The controller and radio of a demolition robot hang on an upright steel panel, 480 mm wide, 640 mm high and 6 mm thick. The panel is folded forward into a foot at the bottom. Two of these parts brace it from behind.

- Datum: the panel's back face and the surface it stands on.
- The panel's lower bend has an outside radius of 15 mm; the brace must clear it.
- A separate bolted plate, 6 mm thick, lies from 50 to 100 mm behind the panel. The brace stands on it.
- The braces are centred 117 mm to either side of the panel's middle. Eight M6 threads for the equipment's screws go through the panel within 8 mm of these two lines, four at each brace. The screws end flush with the panel's back face.
- Panel and equipment weigh about 18 kg, centred some 330 mm up. Allow shocks of 5 g.
- Both neighbours are of weldable mild steel. The space under the hood is damp.
- Two per machine, 120 a year.

A shock of 5 g on 18 kg is 880 N, so each brace takes 440 N at 330 mm, or 145 N m at its foot. A flat plate set on edge carries that easily. At about 100 mm depth and 6 mm thickness the stress is 145,000 / (6 × 100² / 6) = 15 MPa.

Since the bending moment fades upward, the rib tapers from 100 mm near the foot to 15 mm at its top, 575 mm up.

Its front edge starts 20 mm above the base, clear of the panel's 15 mm bend. From there the lower edge slopes down to a level foot, from 40 to 100 mm back and 6 mm up, which covers the whole depth of the bolted plate.

It is laser-cut from 6 mm S235, the panel's own thickness, and zinc plated with it after welding.

At 117 mm from the panel's middle, the welds of a straight front edge would run into all eight screw threads, and one brace would cover most of two of them, so that those screws had no room at their tips. The threads lie at 219 and 259 mm up, from 401 to 489 mm, and at 591 and 596 mm. So the front edge is set back 10 mm from 203 to 275 mm up and from 385 to 505 mm, and the rib ends below the top threads. It is welded to the panel only where it touches, on lengths of 183, 110 and 70 mm, and each weld stops 13 mm short of the nearest thread. The same rib serves both sides.

The lower recess leaves 63 mm of depth, and 440 N × 127 mm / (6 × 63² / 6) = 14 MPa, no more than at the foot. The upper one leaves 16 mm at 505 mm up. Even with half the load at the panel's top edge, that is 220 N × 135 mm / (6 × 16² / 6) = 116 MPa, half the yield strength of S235.

The model, in CadQuery:

```python
"""Panel rib, drawn lying flat: X runs back from the panel's back face, Y up from the surface that the panel stands on, Z through the thickness."""

import cadquery as cq

PANEL_T = 6
NOTCH_DEPTH = 10
NOTCH_R = 5
# the front edge is set back, and the top kept low, where the panel's screw threads lie
PANEL_RIB = [(0, 20), (40, PANEL_T), (100, PANEL_T), (100, 30), (15, 575), (0, 575),
             (0, 505), (NOTCH_DEPTH, 505), (NOTCH_DEPTH, 385), (0, 385),
             (0, 275), (NOTCH_DEPTH, 275), (NOTCH_DEPTH, 203), (0, 203)]

result = (
    cq.Workplane("XY")
    .polyline(PANEL_RIB)
    .close()
    .extrude(PANEL_T)
    .edges("|Z")
    .filter(lambda e: abs(e.Center().x - NOTCH_DEPTH) < 0.01)
    .fillet(NOTCH_R)
)
```
